Two round decks of a floating laboratory robot enclose a low bay for gas jets. This part holds them apart.
- Clear height between the decks: 27 mm, equal on all posts.
- Eight posts stand on a 236 mm radius, at 22.5, 62, 117 and 152 degrees on both sides of the forward axis.
- M5 fasteners enter from both ends on the post's axis, each reaching up to 11 mm in.
- Together the posts carry up to 40 kg.
- At 62 degrees a jet's axis passes 11.2 mm from the post's axis. Stay 4 mm clear of it.
- Indoors, dry. 24 a year.

The load is small: 40 kg on eight posts is 49 N each, about 0.5 MPa in a 12 mm aluminium bar with an M5 hole. Equal length matters more, because it keeps the decks parallel. I cut the posts from bright round bar and face them to 27 mm.

Two blind threads 11 mm deep, each with 2.4 mm of drill run-out, would use 26.8 of the 27 mm. One M5 thread right through is simpler, and it leaves 5 mm between the fasteners' ends.

A diameter of 12 mm leaves 3.5 mm of wall round the thread and stays 5.2 mm from the jet's axis. Both ends get a 0.5 mm chamfer so that no burr lifts a deck.

The model, in CadQuery:

```python
"""Jet post."""

import cadquery as cq

LEAD_IN = 0.5
DECK_T = 5
Z_TANK = 258
Z_BATTERY = 290
JET_BAY = Z_BATTERY - DECK_T - Z_TANK
LOW_POST_D = 12
M = 5

result = (
    cq.Workplane("XY")
    .circle(LOW_POST_D / 2)
    .extrude(JET_BAY)
    .edges("%CIRCLE")
    .chamfer(LEAD_IN)
    .faces(">Z")
    .workplane()
    .hole(M)
)
```
